- Joins a drone's hub to the tubes that carry its tank, legs and batteries. Two run fore and aft under the hub; 240 a year.
- Datum: midway along, on the tubes' axes; y along, z up.
- Four 30 mm tubes cross it at y ±85 and ±222.
- Each tube is held from below by a cap 56 mm long and 12 mm wide, with 5.5 mm holes 22 mm either side of the tube's axis. The cap stops 0.5 mm below the axes, and its M5 screws reach 12.5 mm above them.
- The hub's flat underside lies at z 25. It has 6.6 mm holes at y ±45 and ±186, with screws from above that reach 13 mm below that face.
- Hardest climb: 430 N down at each outer tube, 120 N at each inner one.
- Dust, farm chemicals, hosing down.

A straight bar with half-round seats does the job, milled from 6061 flat bar. All four seats are cut in one setting, so the tubes lie parallel and level. The screw holes in the edges are drilled and tapped in a jig.

The bar is 504 mm long and 12 mm thick. The M6 threads set the thickness, as they leave 3 mm of metal on each side. Bending does not: half of the 430 N hangs on the outer cap screw, 22 mm from the thin section above the tube, and gives about 24 MPa there.

Above each tube 10 mm of metal remains. The lower edge stops 0.5 mm above the tubes' axes. With the cap's own 0.5 mm this leaves a 1 mm gap, so the screws grip the tube before the faces meet. Three slots of 60 x 13 mm lighten the bar between the threads.

The part in build123d (millimetres):

```python
"""Rail. x along the aircraft, y up from the tubes' axes."""

import functools
from collections import namedtuple
from build123d import *

NORTH = (0, 1, 0)
SOUTH = (0, -1, 0)
PITCH = {3: 0.5, 4: 0.7, 5: 0.8, 6: 1, 8: 1.25, 10: 1}  # M10 is a fine thread; the rail has only M5 and M6
TAP_DRILL = {3: 2.5, 4: 3.3, 5: 4.2, 6: 5, 8: 6.8, 10: 9}
POINT = 0.3  # height of a drill's point, in diameters
Bore = namedtuple("Bore", "at along d depth through thread thread_depth", defaults=(True, 0, 0))


def tapped(at, along, size, depth, through=False):
    """A blind thread is drilled three and a half pitches deeper than it is tapped."""
    return Bore(tuple(at), tuple(along), TAP_DRILL[size], depth + (0 if through else 3.5 * PITCH[size]), through, size, depth)


HUB_Z = 678
PLATE_T = 3
LEG_D = 30
HOOP_Z = 650
HOOP_Y = 222
HANGER_Y = 85
RAIL_T = 12
RAIL_END = 252
RAIL_SCREWS_Y = (-186, -45, 45, 186)
CLAMP_GAP = 1
CLAMP_SCREWS_X = 22
RAIL_H = HUB_Z - PLATE_T - HOOP_Z
RAIL_SEATS_Y = (-HOOP_Y, -HANGER_Y, HANGER_Y, HOOP_Y)
RAIL_HOLES = [tapped((y + s * CLAMP_SCREWS_X, CLAMP_GAP / 2, RAIL_T / 2), NORTH, 5, 13.5) for y in RAIL_SEATS_Y for s in (1, -1)]
RAIL_HOLES += [tapped((y, RAIL_H, RAIL_T / 2), SOUTH, 6, 14.5) for y in RAIL_SCREWS_Y]


def aim(at, way):
    """A place whose z points the given way."""
    return Plane(origin=tuple(at), z_dir=tuple(way)).location


def half_section(outside, inside=None):
    """The section to revolve about z; without an inside it is solid."""
    inside = inside or [(0, outside[0][1]), (0, outside[-1][1])]
    with BuildSketch(Plane.XZ) as section:
        Polygon(*outside, *inside[::-1], align=None)
    return section.sketch


def turned(outside, inside=None, holes=()):
    with BuildPart() as piece:
        revolve(half_section(outside, inside), Axis.Z)
        drill(holes)
    return piece.part


@functools.cache
def hole_shape(d, depth, through, thread, thread_depth):
    wall = [(thread / 2, 0), (thread / 2, thread_depth)] if thread else [(d / 2, 0)]
    if not (thread and through):
        wall += [(d / 2, thread_depth)] * bool(thread) + [(d / 2, depth)]
    return turned(wall, [(0, 0), (0, depth + (0 if through else POINT * d))])


def drill(holes):
    """Cuts the holes into the piece that is being built."""
    if holes:
        add([aim(hole.at, hole.along) * hole_shape(*hole[2:]) for hole in holes], mode=Mode.SUBTRACT)


with BuildPart() as rail:
    with BuildSketch():
        with Locations((0, CLAMP_GAP / 2)):
            Rectangle(2 * RAIL_END, RAIL_H - CLAMP_GAP / 2, align=(Align.CENTER, Align.MIN))
        with Locations(*[(y, 0) for y in RAIL_SEATS_Y]):
            Circle(LEG_D / 2, mode=Mode.SUBTRACT)
        with Locations(*[(y, RAIL_H / 2) for y in (-146, 0, 146)]):
            SlotOverall(60, 13, mode=Mode.SUBTRACT)
    extrude(amount=RAIL_T)
    drill(RAIL_HOLES)

result = rail.part
```
